- Cools a 5.2 W chip on a server card to 110 °C or less, in 55 °C air at 1 m/s. The air runs along the card, up to 30° askew.
- Datum: the chip's centre on the board's face; x along the card, y away from its slot edge.
- It rests on a 20 mm square soft pad, top 2.45 mm up.
- Four sprung pins at x ±16.75, y ±16.75 hold it: shanks 2.9 mm, springs 4.4 mm outside, heads 5 mm. The springs' feet stand 4.95 mm up, the heads 6 mm higher. Each spring presses 6.5 N.
- Room: a connector starts at x +38.5, pin headers at y +25.5; nothing may stand over 14.47 mm up.
- At most 40 g; it must stay seated in 20 g shocks.
- 100,000 a year, by a shop whose saws carry one blade.

Skewed air decides the shape: straight ribs would block it, so the ribs are cut across into pins. The stock is an aluminium 6063 extrusion, which conducts well and weighs 30 g here; copper would weigh 100 g.

Ten ribs, 8.5 mm high, taper from 2 to 1.7 mm. The gaps are 2.8 mm at the root, wide enough for sturdy tongues in the die. Fourteen cuts, all 2.25 mm wide for the single blade, stop 0.3 mm above the base so that they don't score it.

The base is 2.5 mm thick, which puts the springs' feet at 4.95 mm. The total height of 11 mm brings the tips to 13.45 mm.

Each 3 mm hole falls on a pin, so a block of three by two pins is milled away around it. That clears the 5 mm head as well as the spring.

The springs' 26 N compares with 0.030 × 9.81 × 20 = 6 N in a shock. Black anodising finishes it. The chip's temperature is still to be tested.

The part in CadQuery (millimetres):

```python
"""Heat sink.

The origin is a bottom corner of the base. The brief's datum, the chip's centre on the board's face,
is at (27, 21.9, -2.45) from it. CHIP_AT and SINK_AT are the places of the chip's centre and of this corner on the card.
"""

import cadquery as cq

CHIP_AT = (101.7, 39.8)
SINK_AT = (74.7, 17.9)
BASE_T, FIN_H = 2.5, 8.5
ROWS, ROW_PITCH, FIN_ROOT, FIN_TIP = 10, 4.8, 2, 1.7
COLUMNS, COLUMN_PITCH, FIN_L, STUB_H = 15, 4.25, 2, 0.3
KERF = COLUMN_PITCH - FIN_L
SINK_L = (COLUMNS - 1) * COLUMN_PITCH + FIN_L
SINK_W = (ROWS - 1) * ROW_PITCH + FIN_ROOT
CLEARED = [(1, 0, 3, 2), (9, 0, 3, 2), (1, 7, 3, 2), (9, 7, 3, 2), (0, 9, 2, 1)]  # first column and row, columns, rows
PIN_SQUARE, PIN_HOLE = 33.5, 3
PINS = [(CHIP_AT[0] + i * PIN_SQUARE / 2, CHIP_AT[1] + j * PIN_SQUARE / 2) for j in (-1, 1) for i in (-1, 1)]
SINK_HOLES = [(x - SINK_AT[0], y - SINK_AT[1]) for x, y in PINS]


def sink_section():
    """The corners of the extrusion, as (y, z)."""
    taper, top = (FIN_ROOT - FIN_TIP) / 2, BASE_T + FIN_H
    fin = [(FIN_ROOT, BASE_T), (FIN_ROOT - taper, top), (taper, top), (0, BASE_T)]
    return [(0, 0), (SINK_W, 0)] + [(row * ROW_PITCH + y, z) for row in reversed(range(ROWS)) for y, z in fin]


def sink_seats():
    """Where the fins are milled away, as (x, y, length, width)."""
    gap = ROW_PITCH - FIN_ROOT
    return [(column * COLUMN_PITCH - KERF, row * ROW_PITCH - gap, columns * COLUMN_PITCH + KERF, rows * ROW_PITCH + gap)
            for column, row, columns, rows in CLEARED]


sink = cq.Workplane("YZ").polyline(sink_section()).close().extrude(SINK_L)

# cross cuts
cross_cuts = (
    cq.Workplane("XY", origin=(SINK_L / 2, SINK_W / 2, BASE_T + STUB_H))
    .rarray(COLUMN_PITCH, SINK_W, COLUMNS - 1, 1)
    .rect(KERF, SINK_W)
    .extrude(FIN_H)
)
sink = sink.cut(cross_cuts)

# seats of the four springs, and a corner cleared of two pins, where no spring stands
for x, y, length, width in sink_seats():
    seat = cq.Workplane("XY", origin=(x, y, BASE_T)).rect(length, width, centered=False).extrude(FIN_H)
    sink = sink.cut(seat)

pin_holes = cq.Workplane("XY").pushPoints(SINK_HOLES).circle(PIN_HOLE / 2).extrude(BASE_T + FIN_H)
sink = sink.cut(pin_holes)

result = sink
```
